- Wheel axle of a small toy. One wheel turns freely on it; the other is driven by it.
- Datum: the toy's centre plane, x = 0; mm.
- Right wheel: bore 2.1, x = −16.3 to −9.5, free to turn, must not come off.
- Right bearing: bore 2.1, x = −9.4 to −3.75.
- Gear: bore 1.46, its right-hand mouth chamfered 0.29 mm at 45°, x = −3.6 to 0.7, fixed to the axle and located endways.
- Left bearing: bore 1.6, x = 2.8 to 9.4.
- Left wheel: bore 1.6, x = 9.55 to 11.65, turns on the axle when the clutch slips.
- Drive hub of the left wheel: bore 1.46, from x = 11.8 to a floor at 15.4, fixed to the axle.
- Tyre centres at x = ±14.15.
- Load: 25 N up at each tyre when a hand leans on the toy; about 8 mN m from gear to hub, where a clutch slips. 222 rpm.
- Everything but the right wheel goes on from the left.
- 200,000 a year.

The bores ask for 2 mm on the right and 1.5 mm from the gear on. Heading makes that from 2 mm wire without chips: a 2.7 mm head keeps the right wheel on, and the rest is drawn down from x = −3.6. The small cone left at the step is the gear's stop.

Strength is decided at the thin end. From the left bearing's outer face to the tyre's centre is 4.75 mm, so 25 N bends it with 119 N mm. A 1.5 mm round has 0.331 mm³, which gives 360 MPa. Soft heading steel would be close to taking a set, so I use 23MnB4, hardened and tempered to about 34 HRC. The thick end sees only 150 MPa.

Gear and hub are plastic, pressed on with 0.04 mm of interference. The grip of the press fits carries the torque. The tip is chamfered 0.2 mm to start them, and the end lands on the hub's floor at x = 15.4.

The model, in build123d:

```python
"""Axle. Its z is the toy's x, from the same centre plane; the head is at -z, on the toy's right."""

from build123d import *

RUN = 0.1  # end play between the right wheel and the head
AXLE_D = 1.5
SHAFT_WIRE = 2
FLANGE_X = 16.3
AXLE_END = 15.4
LEFT_GEAR_X = (-3.6, 0.7)
SHAFT_HEAD, SHAFT_HEAD_HEIGHT, SHAFT_EDGE = 0.7, 0.5, 0.2  # a head is so much wider than its wire
d = SHAFT_WIRE
head = -FLANGE_X - RUN
end = AXLE_END
step = LEFT_GEAR_X[0]

r, rim, tip = d / 2, (d + SHAFT_HEAD) / 2, d / 2 if step is None else AXLE_D / 2
cone = [] if step is None else [(r, step), (tip, step + r - tip)]
with BuildPart() as shaft:
    with BuildSketch(Plane.XZ):
        Polygon((0, head - SHAFT_HEAD_HEIGHT), (rim, head - SHAFT_HEAD_HEIGHT), (rim, head), (r, head), *cone, (tip, end), (0, end), align=None)
    revolve(axis=Axis.Z)
    chamfer(shaft.edges().group_by(Axis.Z)[-1], SHAFT_EDGE)
    fillet(shaft.edges().group_by(Axis.Z)[0], SHAFT_EDGE)

result = shaft.part
```
